Each wheel of a 280 kg robot hangs below its chassis side plate. This part joins the wheel drive to that plate. The datum is the wheel axle and the plate's outer face.

- The side plate starts 101 mm above the axle and has four M10 clearance holes at ±42 mm, 135 and 200 mm above the axle.
- The gearmotor sits inboard and the bearing housing outboard, with this part between them. Both use six M8 on a 140 mm circle, one straight above the axle. The motor's 80 mm spigot passes through and centres the housing.
- Loads, with the robot standing on two opposite wheels: 1,370 N of weight, 108 mm outboard of the datum face; 615 N sideways at the ground, 195 mm below the axle, when turning; 120 N m of drive torque.
- Room: 60 mm outboard to the tyre, 90 mm below the axle, 320 mm above it.
- Mud and wet grass; 96 a year.

Bending from the side thrust governs. At the lower M10 row the moment is 615 N x 0.33 m + 1,370 N x 0.108 m = 351 N m. A flat plate 120 mm wide and 9.53 mm thick has 98 mm left between the holes there, so the stress is 351,000 / (98 x 9.53² / 6) = 237 MPa. The drive torque pushes with 120 / 0.195 = 615 N at the ground and adds about 12 MPa in the plate's own plane. S355 leaves a factor of 1.4; plain S235 would yield.

The outline is a 166 mm disc round the axle, which backs the whole housing flange, with a straight strap rising to 218 mm. It is laser-cut, with the bolt holes drilled, and powder-coated. No face is machined.

The middle hole is 80.6 mm, so the motor's spigot passes freely. Centring is left to the spigot and the housing, and the plate's cut edge has no say in it. The M10 holes are 11 mm and the M8 holes 9 mm.

The part in CadQuery (millimetres):

```python
"""Drive bracket."""

import cadquery as cq

THICK_PLATE = 9.53
CLEAR = {2: 2.4, 2.5: 2.9, 3: 3.4, 4: 4.5, 5: 5.5, 6: 6.6, 8: 9, 10: 11}
BRACKET_BOLTS = [(x, y) for x in (-42, 42) for y in (135, 200)]  # about the axle
HUB_D = 166
HUB_BOLTS_D = 140
WHEEL_BEARING = (40, 80, 30.2)  # 3208-2RS

arm = (
    cq.Workplane("XY")
    .box(120, 218, THICK_PLATE, centered=(True, False, False))
    .edges("|Z")
    .fillet(14)
)

bracket = (
    cq.Workplane("XY")
    .circle(HUB_D / 2)
    .extrude(THICK_PLATE)
    .union(arm)
    .faces(">Z")
    .workplane(origin=(0, 0, 0))
    .hole(WHEEL_BEARING[1] + 0.6)
    .polarArray(HUB_BOLTS_D / 2, 30, 360, 6)
    .hole(CLEAR[8])
    .pushPoints(BRACKET_BOLTS)
    .hole(CLEAR[10])
)

result = bracket
```
